Under the hot chamber of a benchtop oven lies a slab of rock wool, 301 mm wide, 347.5 mm long and 70 mm thick, weighing about 0.7 kg. Something must hold it up against the chamber's floor, above the wiring and controls. The same part should tie together the two upright sheet supports on which the chamber stands, so that neither leans alone.

The wool's underside is the height datum. The supports' inner faces are 301 mm apart. They run from 20 to 230 mm behind the cabinet's front face. At this height a window 148 mm long in the middle of each leaves 31 mm of sheet at either end. Each has two 4.5 mm holes, 12 mm below the datum and 80 mm to either side of its middle. The part is slid in from the front once the wool is in place.

The chamber's floor reaches about 330 °C, but this is the wool's cool side, in dry cabinet air. Production is 2,000 ovens a year, with one of these in each.

Seven newtons of wool ask for very little strength, but the part must span 301 mm without sagging much and push and pull between two supports. A shallow tray of thin sheet does both.

I fold it from 0.6 mm galvanised steel. The zinc is enough in dry air on the cool side of the wool, so it needs no paint. The flat top closes the space between the supports and runs their full 210 mm. The wool stands out beyond it at the rear, where it must be held some other way.

Two flanges are bent down by 20 mm. They stiffen the sheet along its edges where it bridges the supports' windows, and lie flat on the 31 mm of inner face at either end. Each has two 4.5 mm holes, 160 mm apart and 12 mm below the top, for M4 screws; 5.75 mm of metal remains under each hole. Four screws tie the two supports together through the tray, so neither can lean alone.

Front and rear stay open, without flanges, so the tray slides in under the wool. One laser cut and two bends make it.

CAD program (build123d, mm):

```python
"""Heat shield. Braces the supports and carries the floor's wool."""

from build123d import *

LINING = 0.6
BRACKET = 2
CLEAR = {3: 3.4, 4: 4.5, 5: 5.5, 6: 6.6, 8: 9}  # clearance holes
ROOM_W = 300
WALL = 2.5
SHELL_W = ROOM_W + 2 * WALL
SUPPORT_L = 210
SUPPORT_BOLT_Y = 80
SHIELD_W = SHELL_W - 2 * BRACKET
SHIELD_SCREW_DOWN = 12
CUT = Mode.SUBTRACT


def outline(*corners):
    """A face through corners (u, v) or (u, v, radius)."""
    with BuildSketch() as sketch:
        Polygon(*[c[:2] for c in corners], align=None)
        for u, v, radius in (c for c in corners if len(c) == 3):
            fillet(sketch.vertices().sort_by_distance((u, v, 0))[0], radius)
    return sketch.sketch


def folded(t, *points):
    """Section of bent sheet. The points follow one face, with the metal on their left; a third number is the inner radius, else t."""
    ways = [Vector(b[0] - a[0], b[1] - a[1]).normalized() for a, b in zip(points, points[1:])]
    near, far = [], []
    for point, a, b in zip(points, ways[:1] + ways, ways + ways[-1:]):
        across = Vector(-a.Y - b.Y, a.X + b.X) * (t / (1 + a.dot(b)))
        r, hand = point[2] if len(point) == 3 else t, a.cross(b).Z
        radii = ((), ()) if abs(hand) < 1e-9 else ((r + t,), (r,)) if hand > 0 else ((r,), (r + t,))
        near.append((point[0], point[1], *radii[0]))
        far.append((point[0] + across.X, point[1] + across.Y, *radii[1]))
    return outline(*near, *reversed(far))


def rounds(d, places=((0, 0),)):
    with BuildSketch() as sketch:
        with Locations(*places):
            Circle(d / 2)
    return sketch.sketch


def row(count, pitch, u=0, v=0):
    return [(u + (k - (count - 1) / 2) * pitch, v) for k in range(count)]


def extrude_x(sketch, x0, x1, mode=Mode.ADD):
    """The sketch lies in y, z."""
    extrude(Plane.YZ.offset(x0) * sketch, x1 - x0, dir=(1, 0, 0), mode=mode)


def extrude_y(sketch, y0, y1, mode=Mode.ADD):
    """The sketch lies in x, z."""
    extrude(Plane.XZ.offset(-y0) * sketch, y1 - y0, dir=(0, 1, 0), mode=mode)


half = SHIELD_W / 2
with BuildPart() as part:
    extrude_y(folded(LINING, (half, -20), (half, 0), (-half, 0), (-half, -20)), -SUPPORT_L / 2, SUPPORT_L / 2)
    extrude_x(rounds(CLEAR[4], row(2, 2 * SUPPORT_BOLT_Y, 0, -SHIELD_SCREW_DOWN)), -half, half, CUT)

result = part.part
```
